A robot's towed measuring arm changes length by sliding along a straight round rod. Take the rod's front end as datum; a 20 mm nose piece with an M10 stud 16 mm long screws in there. The arm grips the rod in a clamp with a 20 mm bore, which lies from 288.5 to 327 mm in the normal setting. From there the arm slides 290 mm towards the nose and 150 mm away from it. Behind the clamp is a tube with a 22.2 mm bore, and a 6 mm guide washer goes on the rod's rear end to run in it. Fully out, clamp and guide together should steady the rod over at least 80 mm.

A 4 mm dowel in the clamp, 307 mm from the datum, stands up 2.2 mm into the rod's underside and must stop it from turning. Bending reaches about 6 N m. 25 a year.

Fully out, the clamp's bore ends at 477 mm. A rod 517 mm long leaves 40 mm behind it, and with the 6 mm guide the support runs from 438.5 to 523 mm, or 84.5 mm.

Drawn 6061 bar of 20 mm fits the clamp as it comes, and keeps the arm light. The lathe faces both ends and taps them, M10 × 19 mm deep in front and M5 × 12 mm behind for the guide's screw.

A keyway 4.1 mm wide and 2.5 mm deep runs along the underside for the dowel, from 14 to 459 mm. Its rear end meets the dowel after 150 mm of travel, so it is also the outer stop. At the front it leaves the dowel 1 mm spare.

With the keyway cut, the section modulus is about 700 mm³, so 6 N m gives 9 MPa.

CAD program (build123d, mm):

```python
"""Front rod."""

import math
from dataclasses import dataclass
from build123d import *

FACES = {"+X": (1, 0, 0), "-X": (-1, 0, 0), "+Y": (0, 1, 0), "-Y": (0, -1, 0), "+Z": (0, 0, 1), "-Z": (0, 0, -1)}
COARSE = {3: 0.5, 4: 0.7, 5: 0.8, 6: 1, 8: 1.25, 10: 1.5}
CLEARANCE = {3: 3.4, 4: 4.5, 5: 5.5, 6: 6.6, 8: 9}  # ISO 273 medium
COUNTERBORE = {3: 6.5, 4: 8, 5: 10, 6: 11, 8: 15}
COUNTERSINK = 2.24  # head of ISO 10642, in diameters
LEAD_IN = 0.5
REAMER_STOCK, REAMER_ROOM = 0.2, 1


@dataclass
class Holes:
    """Like holes that enter a piece from one side; 'at' holds the middles of their mouths."""
    kind: str  # drilled, clear, counterbored, countersunk, tapped, reamed or bored
    size: float  # the hole's diameter, or the screw's
    face: str
    at: list
    depth: float
    blind: bool = False
    sink: float = 0  # depth of the counterbore
    fine: float = 0  # pitch, where it is not the coarse one

    @property
    def pitch(self):
        return self.fine or COARSE[self.size]

    @property
    def drill(self):
        """Diameter and depth of the drilled hole."""
        if self.kind == "tapped":
            return round(self.size - self.pitch + 0.01, 1), self.depth + 3 * self.pitch * self.blind
        if self.kind == "reamed":
            return self.size - REAMER_STOCK, self.depth + REAMER_ROOM * self.blind
        return (self.size if self.kind in ("drilled", "bored") else CLEARANCE[self.size]), self.depth

    @property
    def wall(self):
        """Radius and height along the wall, from the mouth down."""
        r, (core, bottom) = self.size / 2, self.drill
        core /= 2
        if self.kind == "counterbored":
            wide = COUNTERBORE[self.size] / 2
            mouth = [(wide, 0), (wide, -self.sink), (core, -self.sink)]
        elif self.kind == "countersunk":
            mouth = [(r * COUNTERSINK, 0), (core, core - r * COUNTERSINK)]
        elif self.kind in ("reamed", "bored"):
            lead = LEAD_IN if self.size > 8 else 0.3
            mouth = [(r + lead, 0), (r, -lead)]
        else:
            mouth = [(r if self.kind == "tapped" else core, 0)]
        if self.kind not in ("tapped", "reamed"):
            return mouth + [(core, -bottom)]
        return mouth + [(r, -self.depth)] + [(core, -self.depth), (core, -bottom)] * self.blind


@dataclass
class Turned:
    """A piece that is round about z. Outlines are (radius, z[, corner radius]) with z rising."""
    outside: list
    inside: list = ()
    grooves: list = ()  # (root diameter, from, to)
    threads: list = ()  # (diameter, pitch, tip, end)
    holes: list = ()


def stepped(start, *steps, edge=LEAD_IN, bore=False):
    """The outline of a row of steps (diameter, length[, chamfer]) with its outer corners chamfered."""
    way, points, z = -1 if bore else 1, [], start
    sizes = [-math.inf, *(way * step[0] for step in steps), -math.inf]
    for k, (d, length, *own) in enumerate(steps):
        r, c = d / 2, own[0] if own else edge
        points += [(r - way * c, z), (r, z + c)] if c and sizes[k] < way * d - 2 * c else [(r, z)]
        z += length
        points += [(r, z - c), (r - way * c, z)] if c and sizes[k + 2] < way * d - 2 * c else [(r, z)]
    return points


def oblong(x0, x1, y0, y1, radius=0):
    return [(x0, y0, radius), (x1, y0, radius), (x1, y1, radius), (x0, y1, radius)]


PAIR = (-1, 1)
FRONT_ROD_D = 20
OUTER_TUBE_D = 25
FRONT_ROD_AT = 130
FRONT_CLAMP_AT = 457
FRONT_IN = 290
FRONT_OUT = 150
FRONT_SPARE = 40
STUD_L = 16
FRONT_ROD_L = FRONT_CLAMP_AT + FRONT_SPARE + FRONT_OUT - FRONT_ROD_AT
FRONT_ROD_HOLE = Holes("tapped", 10, "-Z", [(0, 0, 0)], STUD_L + 3, blind=True)
FRONT_ROD = Turned(stepped(0, (FRONT_ROD_D, FRONT_ROD_L)), holes=[FRONT_ROD_HOLE, Holes("tapped", 5, "+Z", [(0, 0, FRONT_ROD_L)], 12, blind=True)])
DOG_AT = 15
ROD_KEY_D, ROD_KEY_L, ROD_KEY_PROUD, KEYWAY_W, KEYWAY_DEPTH = 4, 10, 2.2, 4.1, 2.5  # a dowel in the clamp runs in a keyway under the rod, and keeps the rod from turning
CLAMP_W = 55
CLAMP_HALF = 23
CLAMP_SLIT = 1
CLAMP_SCREW_X = 21


@dataclass
class Clamp:
    """A split block. Its origin is the step between its two bores; the rod leaves toward +y and the tube toward -y."""
    rod: float
    tube: float
    rod_length: float
    tube_length: float
    screws: tuple
    key: float

    @property
    def outline(self):
        return oblong(-CLAMP_W / 2, CLAMP_W / 2, -self.tube_length, self.rod_length, 1.5)

    @property
    def cap_holes(self):
        return Holes("counterbored", 5, "+Z", [(s * CLAMP_SCREW_X, y, CLAMP_HALF) for s in PAIR for y in self.screws], CLAMP_HALF - CLAMP_SLIT / 2, sink=5.3)

    @property
    def base_holes(self):
        return Holes("tapped", 5, "+Z", [(x, y, -CLAMP_SLIT / 2) for x, y, _ in self.cap_holes.at], 14, blind=True)

    @property
    def dog_hole(self):
        return Holes("tapped", 4, "-Z", [(0, -DOG_AT, -CLAMP_HALF)], CLAMP_HALF - self.tube / 2 + 0.5, blind=True)

    @property
    def key_hole(self):
        return Holes("reamed", ROD_KEY_D, "+Z", [(0, self.key, -CLAMP_SLIT / 2)], (self.rod - CLAMP_SLIT) / 2 + ROD_KEY_L - ROD_KEY_PROUD, blind=True)


def keyway(key_at, slide_in, slide_out):
    """A rod's keyway, round the place of its key; the end that the key meets as the rod is drawn out is the stop."""
    half, (start, end) = KEYWAY_W / 2, sorted((key_at + slide_in + math.copysign(1, slide_in), key_at + slide_out))
    return oblong(-half, half, start - ROD_KEY_D / 2, end + ROD_KEY_D / 2, ROD_KEY_D / 2)


FRONT_CLAMP = Clamp(FRONT_ROD_D, OUTER_TUBE_D, 40, 32, (-16, 24), 20)
FRONT_KEYWAY = keyway(FRONT_CLAMP_AT - FRONT_CLAMP.key - FRONT_ROD_AT, -FRONT_IN, FRONT_OUT)


def on(face, at=(0, 0, 0)):
    """The place at a point, with z along a face's normal."""
    return Plane(at, x_dir=(0, 1, 0) if face[1] == "X" else (1, 0, 0), z_dir=FACES[face]).location


def outline(corners, plane=Plane.XY):
    """A sketch through corners (x, y[, radius])."""
    points = [c[:2] for c in corners]
    if sum(a[0] * b[1] - a[1] * b[0] for a, b in zip(points, points[1:] + points[:1])) < 0:
        points.reverse()
    with BuildSketch(plane) as sketch:
        Polygon(*points, align=None)
        for x, y, *radius in corners:
            if radius and radius[0]:
                fillet(sketch.vertices().sort_by_distance((x, y, 0))[0], radius[0])
    return sketch.sketch


def spin(corners, mode=Mode.ADD):
    """Revolves corners (radius, z[, corner radius]) about z."""
    return revolve(outline(corners, Plane.XZ), Axis.Z, mode=mode)


def drill(*tables):
    for holes in tables:
        cutter = spin([(0, 0), *holes.wall, (0, holes.wall[-1][1])], Mode.PRIVATE)
        with Locations(*[on(holes.face, at) for at in holes.at]):
            add(cutter, mode=Mode.SUBTRACT)


def turn(sizes):
    """The round body of a turned piece, with its grooves and holes."""
    spin([*sizes.outside, *(sizes.inside[::-1] or [(0, sizes.outside[-1][1]), (0, sizes.outside[0][1])])])
    for root, z0, z1 in sizes.grooves:
        spin(oblong(0, root / 2, z0, z1) if sizes.inside else oblong(root / 2, root, z0, z1), Mode.SUBTRACT)
    drill(*sizes.holes)


def cut_keyway(corners, diameter):
    """A keyway in the -y side of a rod."""
    extrude(outline(corners, Plane.XZ.offset(diameter / 2)), -KEYWAY_DEPTH, mode=Mode.SUBTRACT)


with BuildPart() as front:
    turn(FRONT_ROD)
    cut_keyway(FRONT_KEYWAY, FRONT_ROD_D)

result = front.part
```
